One sheet of a servo motor's stator stack, which is 90 mm long. Positions are from the motor's axis.
- Inside turns an eight-pole magnet rotor, 58.8 mm across, at up to 6,000 rpm; the running gap must be at least 0.5 mm
- Outside is an aluminium housing, bore 100 H7, which must keep contact with the stack up to 120 °C
- Twelve coils of 99 turns of 0.56 mm wire, one centred on every 30° from 0°, laid by a 1.7 mm needle from the bore
- A flat sleeve, 4.4 mm wide and 2.1 mm thick, passes along the stack at 90°
- A 4 mm pin reaches in to radius 47.4 mm at 270°
- Insulators at both ends locate by 2.2 mm pegs on a 91 mm circle at 60, 180 and 300°
- Peak torque 24 N m
- 2,570,000 sheets a year

Four pole pairs at 6,000 rpm take the flux through 400 cycles a second, so the sheet is thin: 0.35 mm M270-35A. At millions a year it comes from a progressive die.

The bore is 60 mm, for a 0.6 mm gap. Twelve teeth are 8.2 mm wide. The slot mouths are 3 mm, which leaves the needle 0.65 mm on either side, and the slots run out to 44.5 mm, which leaves about 5 mm of iron behind their corners.

Everything else that cuts the iron stands behind a tooth, where the ring is widest: a notch 5 mm wide for the sleeve, one of 4.1 mm for the pin, and three 2.5 mm holes for the pegs.

The outside is 100.2 ±0.05 mm. In the widest bore the smallest stack still has 0.115 mm of interference, as much as aluminium gains on steel over 100 K.

The model, in FreeCAD:

```python
"""Stator lamination. One notch in its back takes the duct of the brake's leads, the other takes the locking pin."""

import math
import FreeCAD as App
import Part
from FreeCAD import Vector

BORE = 100
LOCK_D = 4
LOCK_ANGLE = -90
SHEET_T = 0.35
STATOR_BORE, SLOTS = 60, 12
SHRINK_FIT = 0.2
TOOTH_W, SLOT_MOUTH, SLOT_INNER, SLOT_OUTER, SLOT_R = 8.2, 3, 31.7, 44.5, 1
PEG_CIRCLE = 91
PEG_HOLE = 2.5
PEG_ANGLES = (60, 180, 300)
NOTCH_W, LOCK_NOTCH_W, NOTCH_R = 5, LOCK_D + 0.1, 47
CONTROL_ANGLE = 90
CUT_OVER = 1  # the cutters stand out this far on both sides of the sheet
CUT_H = SHEET_T + 2 * CUT_OVER
AXIS = Vector(0, 0, 1)


def slope(angle):
    return math.tan(math.radians(angle))


def around(radius, angle, z=0):
    return Vector(radius * math.cos(math.radians(angle)), radius * math.sin(math.radians(angle)), z)


HALF_PITCH = 180 / SLOTS
NOTCHES = [(CONTROL_ANGLE, NOTCH_W, 1), (LOCK_ANGLE, LOCK_NOTCH_W, 0.4)]  # angle, width, corner radius


def flank(x, off=0):
    """The half width of a slot at x from the axis, or of what lies that far off its teeth."""
    return x * slope(HALF_PITCH) - (TOOTH_W / 2 + off) / math.cos(math.radians(HALF_PITCH))


def slot_corners():
    """One side of the slot that lies along +X, from inside the bore outward."""
    return [(STATOR_BORE / 2 - 2, SLOT_MOUTH / 2), (SLOT_INNER, SLOT_MOUTH / 2, 0.3), (SLOT_INNER, flank(SLOT_INNER), 0.25),
            (SLOT_OUTER, flank(SLOT_OUTER), SLOT_R)]


def outline(corners):
    """A face through corners (x, y) or (x, y, fillet)."""
    points = [Vector(corner[0], corner[1], -CUT_OVER) for corner in corners]
    bends = []  # where the outline enters, rounds and leaves each corner
    for i, (x, y, *radius) in enumerate(corners):
        p = points[i]
        if not radius:
            bends.append((p, p, p))
            continue
        r = radius[0]
        back = (points[i - 1] - p).normalize()
        ahead = (points[(i + 1) % len(points)] - p).normalize()
        half = back.getAngle(ahead) / 2
        start = p + back * (r / math.tan(half))
        middle = p + (back + ahead).normalize() * (r / math.sin(half) - r)
        end = p + ahead * (r / math.tan(half))
        bends.append((start, middle, end))
    edges = []
    for i, (start, middle, end) in enumerate(bends):
        edges.append(Part.LineSegment(bends[i - 1][2], start).toShape())
        if len(corners[i]) > 2:
            edges.append(Part.Arc(start, middle, end).toShape())
    return Part.Face(Part.Wire(edges))


def mirrored(side):
    """Corners of one side, y > 0, completed to an outline that is symmetric about X."""
    return [(x, -y, *radius) for x, y, *radius in side] + side[::-1]


# The seams of the two round faces are turned into a notch and a slot, which cut them away
sheet = Part.makeCylinder((BORE + SHRINK_FIT) / 2, SHEET_T).rotated(Vector(), AXIS, CONTROL_ANGLE)
bore = Part.makeCylinder(STATOR_BORE / 2, CUT_H, Vector(0, 0, -CUT_OVER)).rotated(Vector(), AXIS, HALF_PITCH)
sheet = sheet.cut(bore)

slot = outline(mirrored(slot_corners())).extrude(Vector(0, 0, CUT_H))
cutters = [slot.rotated(Vector(), AXIS, HALF_PITCH + i * 360 / SLOTS) for i in range(SLOTS)]
for angle in PEG_ANGLES:
    cutters.append(Part.makeCylinder(PEG_HOLE / 2, CUT_H, around(PEG_CIRCLE / 2, angle, -CUT_OVER)))
for angle, width, corner in NOTCHES:
    side = [(NOTCH_R, width / 2, corner), (BORE - NOTCH_R, width / 2)]
    notch = outline(mirrored(side)).extrude(Vector(0, 0, CUT_H))
    cutters.append(notch.rotated(Vector(), AXIS, angle))

result = sheet.cut(cutters).removeSplitter()
Part.show(result)
```
